- The removable top of a connector box on the back of a robot's base; fitters open it to reach plugs and an air regulator.
- Box outside: 200 mm wide, 152 mm long, rear corners of 4 mm radius. Its front end has square corners and stands against a casting.
- From the middle of that front edge, M4 threads lie at x = ±45 mm, y = 55 and 115 mm, in a bridge level with the rim.
- Between box and lid lies a soft gasket, 12 mm wide round the rim, with bars under the screws.
- Loads: gasket pressure and a leaning hand.
- Indoors, dusty. Edges are open to the hand.
- 300 a year.

Nothing here calls for a folded edge. The gasket seals on a flat face, and the bridge supports the lid near its middle, so a flat 2 mm sheet of DC01 will do.

I make it the full 200 x 152 mm of the box. It then covers the whole gasket without standing out beyond the walls. The rear corners have the box's 4 mm radius; the front ones stay square, as the box's do.

Four 4.5 mm holes give the M4 screws a quarter of a millimetre all round, which takes up the scatter of a bent box. The lid is laser cut, tumbled to take the sharpness off its edges, and powder coated.

The model, in CadQuery:

```python
"""Box lid. A flat sheet that covers the box's rim and ends flush with its walls."""

import cadquery as cq

CLEAR = {3: 3.4, 4: 4.5, 5: 5.5, 6: 6.6, 8: 9, 10: 11, 16: 18}


def grid(du, dv, u=0.0, v=0.0):
    return [(u - du / 2, v - dv / 2), (u + du / 2, v - dv / 2), (u + du / 2, v + dv / 2), (u - du / 2, v + dv / 2)]


SHEET, BEND_R = 2, 2
BOX_W = 200
BOX_L = 152
BOX_H = 132
BOX_LID_SCREWS = [(85, -BOX_H / 2 + 12), (85, BOX_H / 2 - 13)]
BRIDGE_Y = BOX_LID_SCREWS[1][0]
BRIDGE_L = 80
BOX_TOP_SCREWS = grid(90, BRIDGE_L - 20, 0, BRIDGE_Y)

t = SHEET

corner = BEND_R + SHEET
screw_holes = cq.Workplane("XY").pushPoints(BOX_TOP_SCREWS).circle(CLEAR[4] / 2).extrude(t)
lid = (
    cq.Workplane("XY")
    .box(BOX_W, BOX_L, t, centered=(True, False, False))
    .edges("|Z and >Y")
    .fillet(corner)
    .cut(screw_holes)
)

result = lid
```
